- Top of an outrunner motor: carries the magnet ring round the stator and drives a propeller.
- Datum: the top face, where the propeller's holder sits on four M4 screws at (±17, ±13) mm.
- Shaft 12.01 mm, pushed in from above; its 16 mm head rests on the top face and takes the lift.
- The upper bearing's inner ring, 15.8 mm outside, lies 9 mm down. A fixed lip round it leaves 21 mm free across.
- Magnet ring: 108 mm outside, 105 mm bore; its upper end lies 7 mm down, to be bonded. The magnets in its bore begin 10.5 mm down.
- The windings reach up to 8 mm below the datum, between 39 and 48 mm radius, and need air.
- 125 N lift, 4.9 N·m, up to 4,900 rpm.
- Each rotor is balanced by hand.
- 40,000 a year.

What matters is that ring and shaft run true to each other. I die-cast the bell in A380 and then turn bore, hub face and ring spigot in one chucking, so they share an axis.

The bore is 11.99 mm, a 0.02 mm press on the shaft over 8.5 mm. It only centres: lift goes to the shaft's head, and torque passes from ring to propeller through the bell itself. The hub is about 15.5 mm across at its face, so it stands on the bearing's inner ring and clears the lip. But its wall is only 1.8 mm there, and that keeps the press light: 0.04 mm would stretch it to about 205 MPa, over the 160 MPa at which A380 yields. The 0.02 mm press halves that to about 103 MPa and still centres.

The spigot is 104.94 mm across, which leaves a thin glue line in the ring. Torque puts 4.9/0.0525 = 93 N on about 860 mm² of bond, only 0.11 MPa.

The disc is 2.4 mm thick. Six ribs under it stiffen it and stir air over the windings; they end 6 mm down, 2 mm clear of the copper. Bosses give the M4 threads length. Six dimples in the top face, at 39 mm radius, take balancing putty.

The model, in CadQuery:

```python
"""Motor bell. z runs up along the rotor's axis; the top face, the brief's datum, lies at z = 50."""

import math
import cadquery as cq

MOTOR_D, RING_BORE, RING_Z = 108, 105, (23, 43)
BEARING_W = 6
BEARING_Z = (19, 35)
BELL_Z, HOLDER_SCREWS = 50, [(x, y) for x in (17, -17) for y in (13, -13)]
UP = (0, 0, 1)


def tan(angle):
    return math.tan(math.radians(angle))


def turned(profile):
    """A solid of revolution about z from corners (r, z)."""
    return cq.Workplane("XZ").polyline(profile).close().revolve(360, (0, 0, 0), (0, 1, 0))


def boss(d, z0, z1, draft=1.0):
    """A round boss or core pin, d across at z0 and narrowing toward z1."""
    return turned([(0, z0), (d / 2, z0), (d / 2 - abs(z1 - z0) * tan(draft), z1), (0, z1)]).val()


def rib(x0, x1, t, z0, z1, draft=1.0):
    """A rib along x from x0 to x1, t thick at z0."""
    length, narrowing = x1 - x0, 2 * abs(z1 - z0) * tan(draft)
    return (
        cq.Workplane("XY", origin=((x0 + x1) / 2, 0, z0))
        .rect(length, t)
        .workplane(offset=z1 - z0)
        .rect(length - narrowing, t - narrowing)
        .loft(ruled=True)
    )


HUB_Z, HUB_R, BELL_BORE, SPIGOT_R = BEARING_Z[1] + BEARING_W, 7.9, 11.99, RING_BORE / 2 - 0.03  # a tighter bore would overstretch the hub's thin wall


def bell_casting():
    """The rotor's lid; the ribs under it fan the windings, the dimples take balancing putty."""
    r, rim = MOTOR_D / 2, RING_Z[1]
    body = turned([(5.5, BELL_Z - 1), (6.5, BELL_Z), (45, BELL_Z), (r - 0.1, 46), (r, rim - 0.5), (SPIGOT_R + 0.5, rim - 0.5), (SPIGOT_R + 0.35, rim - 3),
                   (50.6, rim - 3), (50.3, 45.2), (44.4, 47.6),
                   (10, 47.6), (9.8, rim + 0.6), (HUB_R, rim + 0.6), (HUB_R - 0.15, HUB_Z - 0.5), (5.1, HUB_Z - 0.5)])

    fan = rib(9, 50.8, 2, 47.9, 44, 2).intersect(turned([(0, 40), (52, 40), (52, 46), (46, 48.5), (0, 48.5)]))
    for k in range(6):
        body = body.union(fan.rotate((0, 0, 0), UP, 60 * k))

    screw_boss = boss(8.4, 48, 43.4, 3)
    body = body.union(cq.Workplane("XY").pushPoints(HOLDER_SCREWS).eachpoint(lambda loc: screw_boss.moved(loc)))

    dimple = boss(4.4, BELL_Z, BELL_Z - 0.8, 20)
    return body.cut(cq.Workplane("XY").polarArray(39, 30, 360, 6).eachpoint(lambda loc: dimple.moved(loc)))


bore = turned([(0, HUB_Z - 1), (9, HUB_Z - 1), (9, HUB_Z), (BELL_BORE / 2, HUB_Z), (BELL_BORE / 2, BELL_Z + 1), (0, BELL_Z + 1)])
spigot = turned([(SPIGOT_R - 0.4, RING_Z[1] - 4), (60, RING_Z[1] - 4), (60, RING_Z[1]), (SPIGOT_R, RING_Z[1]), (SPIGOT_R, RING_Z[1] - 2.6),
                 (SPIGOT_R - 0.4, RING_Z[1] - 3)])

# threads are plain at the major diameter
result = (
    bell_casting()
    .cut(bore)
    .cut(spigot)
    .faces(">Z")
    .workplane(origin=(0, 0, BELL_Z))
    .pushPoints(HOLDER_SCREWS)
    .hole(4)
)
```
